Between a motor's rear housing and its terminal box, 12,000 times a year, a seal must keep out water jets while letting wired plugs through. Its datum is the box's middle: the housing's seat runs from 42 mm ahead to 41 mm behind, 59.6 mm wide in front and 57.8 mm at the rear, with 4 mm corners, and is a rim about 4 to 5 mm wide, hollow inside but for bosses under the stops. Sharp-edged windows of 20 x 28 mm at (9, -9.5) and 8.6 x 20 mm at (-31.5, 0) pierce both the box's floor, which lies on the gasket, and the housing's barrel, 3 to 8 mm below the seat's face. Plugs of 8.5 x 24.4 and 4.4 x 13.8 mm pass the barrel's windows before the box goes on and the floor's as it does, five round 7.8 mm metal stops at (±25, ±20.5) and (1.5, 20.5) hold the closed gap at 1.6 mm, and the leads then rest in the windows.

A flat gasket is enough here, because the stops fix the gap. I cut it from 2 mm NBR sheet of 50 Shore. Closing to 1.6 mm squeezes it by a fifth.

The outline follows the seat, including its taper to the rear, so no rubber hangs over the edge. Five 7.8 mm holes fit round the stops and also locate the gasket during assembly.

The two openings are deliberately smaller than the windows, by 1 mm all round: 18 x 26 and 6.6 x 18 mm. The rubber then stands past the edges of the box's floor, and there the leads rub on it and not on the casting. It doesn't guard the barrel's sharp edges, 3 to 8 mm lower, where a lead that slants can still chafe. The gasket alone can't cure that: the leads must have an insulating sleeve where they pass the barrel. The larger plug still passes with 0.8 mm at each end, and the smaller with about 1.1 mm at each side. Everything is a through cut in one plane, so one steel-rule die makes the whole piece in a stroke.

The part in CadQuery (millimetres):

```python
"""Seat gasket. The plugs pass through its openings, whose rims keep the leads off the edges of the box's floor."""

import math
import cadquery as cq

GASKET_T = 2
REAR_DRAFT = 0.6
SEAT_W = 59.6
BOX_L = 84
BOX_R = 4
BASE_SCREW_X = 25
BASE_SCREW_Y = 20.5
BASE_STOP_D = 7.8
POWER_WINDOW, SIGNAL_WINDOW = (9, -9.5, 20, 28), (-31.5, 0, 8.6, 20)  # x, y, length, width: each passes its plugs
WINDOW_R, WINDOW_LIP = 3, 1  # the gasket stands this far into the windows
EARTH_X = 1.5


def slope(degrees):
    return math.tan(math.radians(degrees))


def four(x, y):
    return [(x, y), (-x, y), (-x, -y), (x, -y)]


BASE_SCREWS = four(BASE_SCREW_X, BASE_SCREW_Y)
EARTH_SCREW = (EARTH_X, BASE_SCREW_Y)
BASE_STOPS = [*BASE_SCREWS, EARTH_SCREW]


def window(x, y, length, width, inset=0):
    """A way of the leads and their plugs into the box."""
    return (
        cq.Workplane("XY")
        .center(x, y)
        .rect(length - 2 * inset, width - 2 * inset)
        .extrude(GASKET_T)
        .edges("|Z")
        .fillet(WINDOW_R - inset)
    )


def seat_plan():
    """The box seat narrows to the rear with the barrel."""
    front, rear = SEAT_W / 2, SEAT_W / 2 - BOX_L * slope(REAR_DRAFT)
    return [(BOX_L / 2, front), (1 - BOX_L / 2, rear), (1 - BOX_L / 2, -rear), (BOX_L / 2, -front)]


gasket = (
    cq.Workplane("XY")
    .polyline(seat_plan())
    .close()
    .extrude(GASKET_T)
    .edges("|Z")
    .fillet(BOX_R)
)
for opening in (POWER_WINDOW, SIGNAL_WINDOW):
    gasket = gasket.cut(window(*opening, inset=WINDOW_LIP))

stops = cq.Workplane("XY").pushPoints(BASE_STOPS).circle(BASE_STOP_D / 2).extrude(GASKET_T)

result = gasket.cut(stops)
```
